The front of a drone's top hatch is held down by a single M4 × 8 screw. This part gives that screw its thread.

- It stands on a flat ply rim, which is the datum plane. The rim is solid for 55 mm behind the hatch's front edge. From 50 mm on, the hatch's own ply frame lies on it.
- The hatch skin is 1.5 mm thick and slopes up toward the rear. The screw meets its outside 33 mm behind the front edge and 22 mm above the rim, on the centre line.
- The skin leans 27° there, and the screw goes in square to it.
- The hatch must close fully on its seam; nothing may prop it up.
- The crew opens it before every flight, so the thread must last and be replaceable.
- Load: air suction and hand force. It can get hot in the sun.
- 120 pieces a year.

A wedge that fills the space between rim and hatch is quickest to print. I use PETG: it takes a heat-set brass insert, which outlasts any thread in plastic.

The block is 20 mm wide and 30 long, so 600 mm² of flat base is glued to the rim. It ends 2 mm ahead of the hatch's frame. Its top follows the inside of the skin, rising from about 11 to 27 mm, with 0.15 mm to spare. The skin is therefore supported all round the screw and can't be pulled into a dent.

The insert's hole is 5 mm across, square to the skin and 7 mm deep for a 6 mm insert, which leaves room for displaced plastic. A 7 mm counterbore sets the insert 0.4 mm under the surface, so its rim can't hold the hatch off its seam.

The model, in build123d:

```python
"""Hatch toe. z is up from the rim; y runs aft, from 24 ahead of the hatch's front edge."""

import math
from bisect import bisect
from functools import cache
from itertools import accumulate
from build123d import *

SIDES = (1, -1)  # left, right
BOND = 0.15  # glue line
HULL_WALL = 1.5
HULL_FULL = 2.3
HULL_ROWS = [(0, 0, 0, 0), (15, 45, 36, 29), (50, 83, 68, 51), (120, 121, 103, 74), (250, 154, 135, 96), (400, 170, 145, 113),
             (550, 174, 140, 130), (750, 169, 122, 146), (950, 147, 99, 137), (1150, 113, 80, 106), (1262, 95, 69, 86)]
TAIL_JOINT = HULL_ROWS[-1][0]
NOSE_CUT = 6  # the tip is a separate cap, as a sheet will not draw into it
HATCH_H = 44
HATCH_RISE = 5.4
HATCH_SCREWS = [(0, 55), (58, 436), (-58, 436)]
HATCH = Pos(0, 0, HATCH_H) * Rot(HATCH_RISE, 0, 0)  # within the hull


def at(place, *point):
    return (place * Pos(*point)).position


def rod(d, a, b):
    a, b = Vector(a), Vector(b)
    return Solid.make_cylinder(d / 2, (b - a).length, Plane(a, z_dir=b - a))


def block(x=(-900, 900), y=(-900, 2000), z=(-900, 900)):
    (x0, x1), (y0, y1), (z0, z1) = sorted(x), sorted(y), sorted(z)
    return Solid.make_box(x1 - x0, y1 - y0, z1 - z0, Plane((x0, y0, z0)))


def faired(knots, rows, t):
    """The row at t, on curves that pass through the given rows and never overshoot them."""
    rates = [[(v - u) / (q - p) for u, v in zip(a, b)] for a, b, p, q in zip(rows, rows[1:], knots, knots[1:])]
    slopes = [rates[0], *([2 * p * q / (p + q) if p * q > 0 else 0 for p, q in zip(a, b)] for a, b in zip(rates, rates[1:])), rates[-1]]
    k = min(max(bisect(knots, t) - 1, 0), len(knots) - 2)
    h = knots[k + 1] - knots[k]
    t = (t - knots[k]) / h
    return [(1 + 2 * t) * (1 - t) ** 2 * a + t * (1 - t) ** 2 * h * p + t * t * (3 - 2 * t) * b + t * t * (t - 1) * h * q for a, b, p, q in zip(rows[k], rows[k + 1], slopes[k], slopes[k + 1])]


def arch(y, half, high, full, foot=0.0, draft=0):
    """Half a section across y, from one side over the crown to the other; full is 2 for an ellipse and more for a squarer one."""
    turns = [k * math.pi / 200 for k in range(201)]
    rise, lean = [abs(math.sin(t)) ** (2 / full) if 0 < k < 200 else 0 for k, t in enumerate(turns)], abs(high) * math.tan(math.radians(draft))
    fine = [Vector((half - lean * r) * math.copysign(abs(math.cos(t)) ** (2 / full), math.cos(t)), y, foot + (high - foot) * r) for t, r in zip(turns, rise)]
    run = [0, *accumulate((b - a).length for a, b in zip(fine, fine[1:]))]
    spots = [(bisect(run, s := run[-1] * k / 12) - 1, s) for k in range(1, 12)]
    points = [fine[0], *(fine[i] + (fine[i + 1] - fine[i]) * ((s - run[i]) / (run[i + 1] - run[i])) for i, s in spots), fine[-1]]
    return Edge.make_spline(points, [Vector(-lean, 0, way * high).normalized() * (run[-1] / 12) for way in SIDES], parameters=list(range(13)), scale=False)


def ring(y, half, top, bottom, full, full_below=None):
    return Wire([arch(y, half, top, full), arch(y, half, -bottom, full_below or full)])


def hull_row(s, inset=0.0):
    """Half width, height and depth at a station, so far inside the skin."""
    row = lambda s: faired([math.sqrt(r[0]) for r in HULL_ROWS], [r[1:] for r in HULL_ROWS], math.sqrt(s))
    return [v - inset * math.hypot(1, (b - a) / 0.2) for v, a, b in zip(row(s), row(s - 0.1), row(s + 0.1))]


def hull_stations(count=26):
    a, b = math.sqrt(NOSE_CUT), math.sqrt(TAIL_JOINT)
    return [(a + (b - a) * k / (count - 1)) ** 2 for k in range(count)]


@cache
def hull(inset=0.0):
    return Solid.make_loft([ring(s, *hull_row(s, inset), HULL_FULL) for s in hull_stations()])


def hull_room():
    return hull(HULL_WALL + BOND)


def seat(solid, start, way):
    """Where a line from outside first meets the solid, with z pointing out of it."""
    point, normal = min(solid.find_intersection_points(Axis(start, way)), key=lambda hit: (hit[0] - Vector(start)).length)
    return Plane(point, z_dir=normal * -math.copysign(1, normal.dot(Vector(way)))).location


def sunk(place, d, z0, z1):
    return rod(d, at(place, 0, 0, z0), at(place, 0, 0, z1))


@cache
def hatch_seats():
    return [seat(hull(), (x, s, 300), (0, 0, -1)) for x, s in HATCH_SCREWS]


INSERT_IN = HULL_WALL + BOND + 0.4  # an insert's face lies this far under the hatch's outside


def insert_hole(place):
    return [sunk(place, 5, -INSERT_IN - 7, 0), sunk(place, 7, -INSERT_IN, 0)]


with BuildPart() as part:
    add(block((-10, 10), (42, 72), (0, 60)))
    add(hull_room().moved(HATCH.inverse()), mode=Mode.INTERSECT)
    add(insert_hole(HATCH.inverse() * hatch_seats()[0]), mode=Mode.SUBTRACT)

result = part.part
```
